Along the left edge of a robot's load deck runs a rail that supports the skin and holds both skin and rim. With the drive axle and the centre line as datum, two cross beams end against it at 306 mm ahead and 359 mm behind, 256 mm out; the skin lies on top and is held by M3 screws at 209 mm ahead and 320 mm behind, 268 mm out. The rim's inner face is at 288 mm and straight from 363 mm ahead to 410 mm behind, 3 mm sponge pads, squeezed to 2 mm, fill the gap to it, and M3 screws come through it at 204 mm ahead and 252 mm behind, 13.5 mm below the skin; a load set to one side puts up to 1,960 N on the rail, spread along it.

From 256 mm to the pads at 286 mm there are exactly 30 mm, so the rail is a 30 mm square tube. Its length of 740 mm, from 390 mm behind the axle to 350 mm ahead, supports the skin past both beams and stops before the rim begins to curve.

The wall is 3 mm because the screws thread straight into it: that gives six turns of M3, where 2 mm would give four. Two threads are in the top wall for the skin and two in the outer wall for the rim, so no nuts are needed inside a closed tube.

Between the beams, 665 mm apart, the spread load bends it with 1,960 × 665 / 8 = 163 N m. At a section modulus of about 2,450 mm³ that is 67 MPa, low for S355. It is sawn square, and its threads are tapped after welding, so that distortion doesn't shift them.

The model, in CadQuery:

```python
"""Left rail. x runs forward from the drive axle, y to the left and z up.
y = z = 0 is the tube's axis, 271 mm left of the robot's centre line and 342.5 mm over the floor, which is 15 mm below the skin."""

import cadquery as cq

DECK_W = 580
DECK_TOP = 360
DECK_T = 2.5
DECK_RIM_T = 2
DECK_UNDER = DECK_TOP - DECK_T
RAIL = 30
TAPPED_RAIL, RIM_GAP = (RAIL, RAIL, 3, 4.5), 2  # width, height, wall and corner radius; sponge pads fill the gap to the rim
SIDE_RAIL_Y = DECK_W / 2 - DECK_RIM_T - RIM_GAP - RAIL / 2
SIDE_RAIL_XS = (-390, 350)
RAIL_Z = DECK_UNDER - RAIL / 2
EDGE_SCREW_XS = (209, -320)
EDGE_SCREW_Y = 268
RIM_SCREW_XS = (204, -252)
RIM_SCREW_Z = 344


def rounded_bar(w, h, r):
    return (
        cq.Workplane("YZ", origin=(SIDE_RAIL_XS[0], 0, 0))
        .rect(w, h)
        .extrude(SIDE_RAIL_XS[1] - SIDE_RAIL_XS[0])
        .edges("|X")
        .fillet(r)
    )


def box_tube(w, h, wall, r):
    return rounded_bar(w, h, r).cut(rounded_bar(w - 2 * wall, h - 2 * wall, r - wall))


def holes(plane, spots, d, depth):
    return plane.pushPoints(spots).circle(d / 2).extrude(-depth)


wall = TAPPED_RAIL[2]
edge_holes = holes(
    cq.Workplane("XY", origin=(0, 0, RAIL / 2)),
    [(x, EDGE_SCREW_Y - SIDE_RAIL_Y) for x in EDGE_SCREW_XS],
    3,
    wall,
)
rim_holes = holes(
    cq.Workplane("XZ", origin=(0, RAIL / 2 - wall, 0)),
    [(x, RIM_SCREW_Z - RAIL_Z) for x in RIM_SCREW_XS],
    3,
    wall,
)
rail = box_tube(*TAPPED_RAIL).cut(edge_holes).cut(rim_holes)

result = rail
```
